- This is the front half of a toy bear's left ear. It closes the ear and shares the load at its root.
- Datum: the ear's centre, in the joint plane y = 0; +x outward, +y back, z up. All mm.
- Back half: rim radius 15.8. Its rim has a step from radius 14.3 to 15.1, 0.45 deep. A web at x −2.2 to 0.8 ends at the same depth. Two pins, about 1.6 across, stand 2 forward at (−4.25, 7.36) and (4.25, −7.36). Its screw stem and ribs reach forward to y −2.3.
- Socket in the head: x −11.28 to 0.88, y ±3.68, floor at z −11.2. From x −3.88 outward the floor is at z −18.6.
- The root follows the domed head.
- Load: 90 N backward at (8.5, 9.7) for 10 s; drops from 850 mm.
- The halves must never come apart in a child's hands.
- Yearly need: 50,000.

The two halves must become one piece, so I mould this one in ABS and weld it ultrasonically. It is a hollow shell with a 1.5 wall, 4.8 deep.

A lip 0.75 wide and 0.35 high enters the back half's step. On it stands a ridge 0.6 wide and 0.35 high. Its tip overlaps the seat by 0.25, melts first and fills the 0.1 seam. The web carries a second ridge, so the root is welded too.

The 90 N leaves through the socket. A plate 1.3 thick forms the front face of the tongue, from y −2.3 to −3.6. It is 12 wide and has 0.4 lead-ins at its feet. The socket traps this plate front and back, and the back half's pins keep it from rising, so the ear's front should stay in even if the weld fails. Two bores of 1.7, 2.4 deep, take the pins and line up the halves before welding.

CAD program (build123d, mm):

```python
"""Left ear front."""

import functools
import math
from build123d import *

def sin(degrees):
    return math.sin(math.radians(degrees))


def cos(degrees):
    return math.cos(math.radians(degrees))


def tan(degrees):
    return math.tan(math.radians(degrees))


def toward(start, distance, angle):
    return start[0] + distance * cos(angle), start[1] + distance * sin(angle)


DRAFT, DEEP_DRAFT = 0.5, 0.75
RIM_Z, CROWN_Z, CROWN_Y = 4.3, 54.2, -3
GUIDE_Z = (RIM_Z, 19, 25, 40, 51, CROWN_Z, CROWN_Z)
GUIDE_SIDE = (51.4, 51, 52, 44, 36, 17, 0)
GUIDE_NOSE = (-66, -65.6, -64, -61, -47, -35, CROWN_Y)
GUIDE_TAIL = (60, 59.6, 55, 57, 55, 23, CROWN_Y)
FULLNESS, EGG = 0.03, 0.08
EAR_X, EAR_Y, EAR_Z, EAR_R, EAR_HALF, EAR_FULLNESS = 39, -23.5, 44.2, 15.8, 4.8, 0.69
EAR_WALL, EAR_GAP = 1.5, 0.05
TONGUE_IN, TONGUE_STEP, TONGUE_OUT, TONGUE_FOOT, TONGUE_TOE = 27.8, 35.2, 39.8, 33, 26  # a stepped tongue of both halves, which stands in a socket of the shell
TONGUE_T = 7.2
TONGUE_LEAD = 0.4
STEM_W, STEM_T, STEM_TOP, WEB_W, WEB_TOP = 6.4, 4.6, 46.8, 3, 41  # in the tongue: the stem that takes the screw, and a web on which the halves are welded
WELD_LIP_W = 0.75
WELD_LIP_H = 0.35
RIDGE_W = 0.6
RIDGE_H = 0.35
EAR_PINS, EAR_PIN_D = [toward((0, 0), 8.5, angle) for angle in (120, -60)], 1.6


def post(d, x, y, z0, z1, draft=DRAFT):
    plane, height = Plane((x, y, z0), z_dir=(0, 0, z1 - z0)), abs(z1 - z0)
    return Solid.make_cone(d / 2, d / 2 - height * tan(draft), height, plane) if draft else Solid.make_cylinder(d / 2, height, plane)


def prism(sketch, z0, z1, draft=DRAFT):
    solid = Solid.extrude(sketch.face(), (0, 0, abs(z1 - z0)))
    if draft:
        solid = solid.draft([face for face in solid.faces() if face.bounding_box().size.Z > 0.01], Plane.XY, draft)
    return Pos(0, 0, z0) * (solid if z1 > z0 else solid.mirror(Plane.XY))


def polygon(corners, r=0):
    with BuildSketch() as sketch:
        with BuildLine():
            Polyline(corners, close=True)
        make_face()
        if r:
            fillet(sketch.vertices(), r)
    return sketch.sketch


def guide(poles, t):
    n = len(poles) - 1
    return sum(math.comb(n, i) * t**i * (1 - t) ** (n - i) * pole for i, pole in enumerate(poles))


def plan_point(angle, inset, t=0.0):
    """A point of the shell's level section at t along the guides (0 at the rim, 1 at the crown), inset from the outside."""
    nose, tail = guide(GUIDE_NOSE, t), guide(GUIDE_TAIL, t)
    across = guide(GUIDE_SIDE, t) * (1 - inset / GUIDE_SIDE[0])
    along = (tail - nose) * (0.5 - inset / (GUIDE_TAIL[0] - GUIDE_NOSE[0]))
    full = 1 + FULLNESS * sin(2 * angle) ** 2
    return across * full * cos(angle) * (1 + EGG * sin(angle)), (nose + tail) / 2 + along * full * sin(angle)


def plan(inset, t=0.0, z=None):
    if z is None:
        z = RIM_Z + (guide(GUIDE_Z, t) - RIM_Z) * (1 - inset / (CROWN_Z - RIM_Z))
    points = [Vector(*plan_point(angle, inset, t), z) for angle in range(90, 450, 15)]
    return Wire([Edge.make_spline(points, periodic=True, parameters=list(range(len(points) + 1)))])


@functools.cache
def dome(inset=0.0):
    """The head's solid dome. It ends in a flat section just below the crown."""
    return Solid.make_loft([plan(inset, 0.985 * k / 14) for k in range(15)])


def pebble(inset, way):
    """Half of the ear's full round: the front for way = -1, the back for 1."""
    r, half = EAR_R - inset, way * (EAR_HALF - inset)
    with BuildPart() as body:
        with BuildSketch():
            with BuildLine():
                Bezier((0, half), (EAR_FULLNESS * r, half), (r, EAR_FULLNESS * half), (r, 0))
                Polyline((r, 0), (0, 0), (0, half))
            make_face()
        revolve(axis=Axis.Y)
    return body.part.rotate(Axis.Y, 135)


def head_under_ear():
    return Pos(-EAR_X, -EAR_Y, -EAR_Z) * dome(-EAR_GAP)


def ear_prism(corners, y0, y1, draft=DEEP_DRAFT):
    """corners: (x, z) in the product."""
    return Plane.XZ * prism(polygon([(x - EAR_X, z - EAR_Z) for x, z in corners]), -y0, -y1, draft)


def tongue(y0, y1):
    return ear_prism([(TONGUE_IN, TONGUE_FOOT), (TONGUE_STEP, TONGUE_FOOT), (TONGUE_STEP, TONGUE_TOE), (TONGUE_OUT, TONGUE_TOE), (TONGUE_OUT, WEB_TOP), (TONGUE_IN + STEM_W, STEM_TOP), (TONGUE_IN, STEM_TOP)], y0, y1, 0)


def tongue_plate(way):
    """One face of the tongue, which runs up into the ear's wall; its feet have a lead-in."""
    plate = tongue(way * STEM_T / 2, way * TONGUE_T / 2)
    outer = plate.faces().sort_by(Axis.Y)[-1 if way > 0 else 0]
    return plate.chamfer(TONGUE_LEAD, None, [edge for edge in outer.edges().filter_by(Axis.X) if edge.center().Z < WEB_TOP - EAR_Z])


def web(y0, y1, draft=DEEP_DRAFT):
    return ear_prism([(TONGUE_OUT - WEB_W, TONGUE_TOE), (TONGUE_OUT, TONGUE_TOE), (TONGUE_OUT, WEB_TOP), (TONGUE_OUT - WEB_W, WEB_TOP)], y0, y1, draft)


def rim_ring(section):
    """section: (r, y), turned about the ear's axis."""
    with BuildPart() as ring:
        with BuildSketch():
            add(polygon(section))
        revolve(axis=Axis.Y)
    return ring.part.rotate(Axis.Y, 135)


def weld_ridges():
    """The energy directors, on the front half's lip and web."""
    r, x = EAR_R - EAR_WALL + WELD_LIP_W / 2, TONGUE_OUT - WEB_W / 2 - EAR_X
    ridge = lambda at: [(at - RIDGE_W / 2, WELD_LIP_H), (at + RIDGE_W / 2, WELD_LIP_H), (at, WELD_LIP_H + RIDGE_H)]
    return [rim_ring(ridge(r)) - Pos(0.5, 0, 0.5) * head_under_ear(), prism(polygon(ridge(x)), TONGUE_TOE + 1 - EAR_Z, WEB_TOP - 1 - EAR_Z, 0)]


def root_relief():
    edge = head_under_ear() & Plane.XZ * Pos(0, 0, TONGUE_T / 2) * Face.make_rect(3 * EAR_R, 3 * EAR_R)
    return Solid.extrude(edge.face(), (0, -EAR_HALF, 0)) & tongue(-TONGUE_T / 2, -2 * EAR_HALF)


@functools.cache
def make_left_ear_front():
    """As moulded: the tips of its ridges stand 0.25 into the back half, and melt in the weld"""
    inner = EAR_R - EAR_WALL
    with BuildPart() as ear:
        add(pebble(0, -1))
        add(pebble(EAR_WALL, -1), mode=Mode.SUBTRACT)
        add(rim_ring([(inner, 0), (inner + WELD_LIP_W, 0), (inner + WELD_LIP_W, WELD_LIP_H), (inner, WELD_LIP_H)]))
        add(head_under_ear(), mode=Mode.SUBTRACT)
        add(root_relief(), mode=Mode.SUBTRACT)  # in front of the tongue the root runs along the mould's draw, 0.3 off the dome at most
        # its share of the tongue, by which the socket and the pins hold it without the weld
        add([tongue_plate(-1), web(-STEM_T / 2, WELD_LIP_H)])
        add(weld_ridges())
        # sockets for the back half's pins
        add([Plane.XZ * post(EAR_PIN_D + 2.2, x, z, EAR_HALF - EAR_WALL + 0.1, 0) for x, z in EAR_PINS])
        add([Plane.XZ * post(EAR_PIN_D + 0.1, x, z, 0, 2.4, 0) for x, z in EAR_PINS], mode=Mode.SUBTRACT)
    return ear.part


result = make_left_ear_front()
```
